A hand-cranked cable stripper stands on this part, which joins its two uprights and bolts them to a bench. Datum: centre of the face the uprights stand on; x across, y front to back.

- Uprights: 80 mm deep, from x ±32 to ±45. Each foot has two M6 threads, 18 mm deep, at x ±38.5, y ±21.
- Both are located by guideways in their inner faces, 28 mm wide about y 0 and 3 mm deep, open at the foot.
- A sliding panel comes to rest on the datum face at y -39 to -27.
- Four M8 bench bolts with 16 mm washers, at x ±36, y ±50. The underside lies flat on the bench.
- Footprint: at most 120 x 150 mm.
- A jammed crank puts 200 N along y, 202 mm above the datum.
- One person carries the machine, 5 kg at most.
- Dry, dusty sheds; 4,000 a year.

Two flat faces do most of the work here, so the part is a plate milled from 6061-T6 flat bar. At 100 x 120 x 16 mm it weighs 192 cm³ x 2.7 g = 0.52 kg. Steel would take 1.5 kg of the 5.

A spigot 1 mm high and 70 x 27.96 mm enters both guideways. Its ends meet their floors and its flanks leave 0.04 mm of play, so it places both uprights.

The frame screws come from below, with heads sunk 7 mm to keep the underside flat. That leaves 9 mm under each head, and an M6 x 25 reaches 16 mm into the upright. On a jam the uprights tip about their edge: 200 N x 202 / 61 = 660 N on the two far screws.

The 100 mm width leaves 6 mm of metal beside the sinks; at the frame's own 90 mm it would be 1 mm. The 120 mm depth lets the bench washers clear the uprights and the plate's edge by 2 mm each.

CAD program (build123d, mm):

```python
"""Base. Its underside lies on z = 0; the brief's datum, the face the uprights stand on, is at z = 16."""

from build123d import *

BASE_W, BASE_T, BASE_R = 100, 16, 5
BASE_D = 120
BENCH_HOLE, BENCH_X, BENCH_Y = 9, 72, 100  # for M8 bench bolts
INSIDE = 64
SIDE_T = 13
BOLT_X, BOLT_Y = INSIDE + SIDE_T, 42  # M6 frame screws
BOLT_HOLE = 6.6
BOLT_SINK_D = 11
BOLT_SINK = 7
FIT = 0.04  # play of a running or slip fit
WAY_DEPTH = 3  # of the uprights' guideways
WAY_W = 28
WAY_SPAN = INSIDE + 2 * WAY_DEPTH
SPIGOT_W, SPIGOT_H, SPIGOT_R = WAY_W - FIT, 1, 2  # the guideways' floors and flanks locate on it

with BuildPart() as base:
    with BuildSketch():
        RectangleRounded(BASE_W, BASE_D, BASE_R)
    extrude(amount=BASE_T)
    with BuildSketch(Plane.XY.offset(BASE_T)):
        RectangleRounded(WAY_SPAN, SPIGOT_W, SPIGOT_R)
    extrude(amount=SPIGOT_H)
    with GridLocations(BENCH_X, BENCH_Y, 2, 2):
        Hole(BENCH_HOLE / 2)
    with Locations(Plane.XY.reverse()), GridLocations(BOLT_X, BOLT_Y, 2, 2):
        CounterBoreHole(BOLT_HOLE / 2, BOLT_SINK_D / 2, BOLT_SINK)

result = base.part
```
